- Carries one driven wheel of a robot chassis between two parallel suspension arms.
- Datum: where the axle's centreline crosses the plane of the arm pivots.
- Pivots run lengthwise, 36 mm above and below. Each has two flanged bushes, 12 × 14 × 9 with flange 20 × 1, on a sleeve between arm prongs 36.6 mm apart.
- The fixed axle runs crosswise, 16 mm with an M16 × 1.5 thread. Its 30 × 17 mm washer bears 15 mm outboard. A steel torque plate bears 15 mm inboard, held by M5 screws 18.5 mm above and below the axle. The nut pulls with 17 kN.
- The wheel's middle is 60 mm outboard and brings 940 N upward or 1,000 N lengthwise; its motor adds 24 N m.
- The arms swing 22 degrees.
- The tyre valve sweeps past at 64 mm from the axle.
- Sand and wet. 400 a year.

Two pivots and an axle crossing at right angles call for one solid block, so I mill it from 6061-T6 and bore each pivot straight through.

The washer and the torque plate fix the thickness at 30 mm. The width is all that the prongs allow: 36.6 less two 1 mm flanges and 0.4 mm of play, so 34.2 mm. That spreads the bushes. A kerb twists the upright with 1,000 × 60 = 60 N m, half at each pivot; over 27 mm that is 1.1 kN a bush, or 10 MPa. The washer also finds full support, at 17,000 / 480 = 35 MPa.

Above and below the axle the sides taper to rounded tips, 94 mm apart. This leaves about 4 mm round the 14 mm bush seats and stays well inside the valve's path.

The axle hole is reamed to 16.03 mm, so that the thread passes. The M5 threads are 10.5 mm deep; a 12 mm screw through the 5 mm torque plate uses 7 mm of that.

CAD program (CadQuery, mm):

```python
"""Upright."""

import cadquery as cq

AXLE_D = 16
AXLE_HOLE = AXLE_D + 0.03  # reamed over, to pass the thread
TORQUE_SCREW_Z = 18.5
PIVOT_GAP = 72
BUSH_OD = 14
BUSH_FLANGE = 1
END_PLAY = 0.4  # along each pivot
TOWER_GAP = 55
ARM_W, ARM_BAR = TOWER_GAP - 2 * BUSH_FLANGE - END_PLAY, 8
FORK_W = ARM_W - 2 * ARM_BAR
UPRIGHT_R, UPRIGHT_W = 15, FORK_W - 2 * BUSH_FLANGE - END_PLAY
UPRIGHT_FLAT, UPRIGHT_TIP = 25, (8, PIVOT_GAP / 2 + 11, 8)  # half its flat faces; the corners of its tapered ends
PITCH = {3: 0.5, 4: 0.7, 5: 0.8, 6: 1}
TAP_DEPTH = {3: 5.5, 4: 8.5, 5: 10.5, 6: 14}
SIDES = (-1, 1)


def both_sides(half):
    """The corners of the right half, and their mirror image."""
    return [*half, *[(-x, z) for x, z in reversed(half)]]


def tapped(wp, d, depth=None):
    """A blind thread at the current places, drilled three pitches deeper."""
    depth = depth or TAP_DEPTH[d]
    return wp.cboreHole(d - PITCH[d], d, depth, depth + 3 * PITCH[d])


def is_circle(edge, *diameters):
    return edge.geomType() == "CIRCLE" and any(abs(2 * edge.radius() - d) < 0.001 for d in diameters)


tip_x, tip_z, tip_r = UPRIGHT_TIP
upper = [(UPRIGHT_R, UPRIGHT_FLAT), (tip_x, tip_z)]
upright = (
    cq.Workplane("XZ")
    .polyline(both_sides([*[(x, -z) for x, z in upper[::-1]], *upper]))
    .close()
    .extrude(UPRIGHT_W / 2, both=True)
    .edges("|Y and (>Z or <Z)")
    .fillet(tip_r)
    .edges("|Y and (>X or <X)")
    .fillet(10)
)
upright = (
    upright.faces("<Y")
    .workplane(origin=(0, 0, 0))
    .pushPoints([(0, s * PIVOT_GAP / 2) for s in SIDES])
    .hole(BUSH_OD)
)
upright = upright.faces(">X").workplane(origin=(0, 0, 0)).hole(AXLE_HOLE)
upright = upright.edges().filter(lambda e: is_circle(e, BUSH_OD, AXLE_HOLE)).chamfer(0.5)
upright = tapped(
    upright.faces("<X").workplane(origin=(0, 0, 0)).pushPoints([(0, s * TORQUE_SCREW_Z) for s in SIDES]),
    5,
)

result = upright
```
